This part carries warm cabinet air upward inside a roof cooler to a relief valve, and keeps hosed water out of that path. Heights count from the base's deck, on which it stands.

- Base: a curb 46.58 mm across, 5.5 high. Air comes up inside it.
- Shroud round it: bore 59. Its vents end 9.8 up.
- On the axis: a 14 mm tube, to be steadied near 75.
- Valve seal: soft ring, 42 x 17.5 x 1, lying at 53.5. A disc with a 17.5 bore slides 7 mm above it. The disc's rib, 29 to 31 across, presses the seal 0.2 mm down.
- A nut on the tube presses down at 75.5 with up to 2.1 kN.
- Rubber water barrier: band 4 high, 39.4 bore, underside at 39.5.

Air passage at least 600 mm². The joint to the base must be watertight. 1,500 a year.

One piece does three jobs: closed wall, valve seat and post. It is turned from 6061, with both seats and the post in one chucking so that the seal lies flat and the disc runs square.

The foot is bored 46.5, a 0.08 mm press on the curb, with sealant. Above the vents it narrows to 42, leaving room for the barrier, whose band stretches into a groove 1 mm deep.

The seal rests on an outer land 0.8 mm wide and an inner one reaching 21 mm. A channel 1.5 mm deep between them lets the rib bend it. Three curved windows, 8.5 wide, pass 656 mm².

The nut's 2.1 kN runs down the post, 17 over 14.5 mm. Its chamfered top face has 46 mm², so 46 MPa. The three ribs between the windows are 3 mm wide and 6.5 deep: 2,100/59 = 36 MPa in shear.

The part in CadQuery (millimetres):

```python
"""Riser. Heights here count from the base's underside, 40.5 below its deck."""

import math

import cadquery as cq

BASE_H = 31.5
EDGE = 0.3
LEAD_IN = 0.5
REGISTER_H = 9
DECK_Z = BASE_H + REGISTER_H
CURB_D = 46.5
BELL_D, BELL_TOP = 49, 52  # the wall behind the vents
RISER_D, RISER_BORE, RISER_CONE = 42, 38, 7
SEAT_Z, SEAT_EDGE, SEAT_PLATE, INNER_SEAT_D, CHANNEL_DEPTH = 94, 1.2, 8, 21, 1.5
POST_D, POST_BORE, POST_TOP = 17, 14.5, 116  # it steadies the hot tube and guides the relief disc
WINDOW_PCD, WINDOW_W = (RISER_BORE + INNER_SEAT_D) / 2, (RISER_BORE - INNER_SEAT_D) / 2
WINDOW_ARC, WINDOW_STARTS = 74, (0, 120, 240)
BARRIER_Z = 80
BAND_H = 4
BAND_SEAT = 40


def polar(r, angle):
    a = math.radians(angle)
    return r * math.cos(a), r * math.sin(a)


def arc_slots(pcd, width, arc, starts, bottom, top):
    """The room of curved slots on a pitch circle."""
    r, inner, outer = pcd / 2, (pcd - width) / 2, (pcd + width) / 2
    x, y = polar(r, arc)
    dx, dy = polar(width / 2, arc + 90)
    slot = (
        cq.Workplane("XY", origin=(0, 0, bottom))
        .moveTo(inner, 0)
        .threePointArc((r, -width / 2), (outer, 0))
        .threePointArc(polar(outer, arc / 2), polar(outer, arc))
        .threePointArc((x + dx, y + dy), polar(inner, arc))
        .threePointArc(polar(inner, arc / 2), (inner, 0))
        .close()
        .extrude(top - bottom)
    )
    return slot.newObject([slot.val().rotate((0, 0, 0), (0, 0, 1), start) for start in starts])


# half section, (radius, height)
section = [
    (CURB_D / 2 + EDGE, DECK_Z),
    (BELL_D / 2, DECK_Z),
    (BELL_D / 2, BELL_TOP),
    (RISER_D / 2, BELL_TOP + RISER_CONE),
    (RISER_D / 2, BARRIER_Z),
    (BAND_SEAT / 2, BARRIER_Z),
    (BAND_SEAT / 2, BARRIER_Z + BAND_H),
    (RISER_D / 2, BARRIER_Z + BAND_H),
    (RISER_D / 2, SEAT_Z - SEAT_EDGE),
    (RISER_D / 2 - SEAT_EDGE, SEAT_Z),
    (RISER_BORE / 2, SEAT_Z),
    (RISER_BORE / 2, SEAT_Z - CHANNEL_DEPTH),
    (INNER_SEAT_D / 2, SEAT_Z - CHANNEL_DEPTH),
    (INNER_SEAT_D / 2, SEAT_Z),
    (POST_D / 2, SEAT_Z),
    (POST_D / 2, POST_TOP - EDGE),
    (POST_D / 2 - EDGE, POST_TOP),
    (POST_BORE / 2, POST_TOP),
    (POST_BORE / 2, SEAT_Z - SEAT_PLATE),
    (RISER_BORE / 2, SEAT_Z - SEAT_PLATE),
    (RISER_BORE / 2, BELL_TOP - LEAD_IN + RISER_CONE),
    (CURB_D / 2, BELL_TOP - LEAD_IN),
    (CURB_D / 2, DECK_Z + EDGE),
]

windows = arc_slots(WINDOW_PCD, WINDOW_W, WINDOW_ARC, WINDOW_STARTS, SEAT_Z - SEAT_PLATE, SEAT_Z)

riser = (
    cq.Workplane("XZ")
    .polyline(section)
    .close()
    .revolve(360, (0, 0), (0, 1))
    .cut(windows, clean=False)
)

result = riser
```
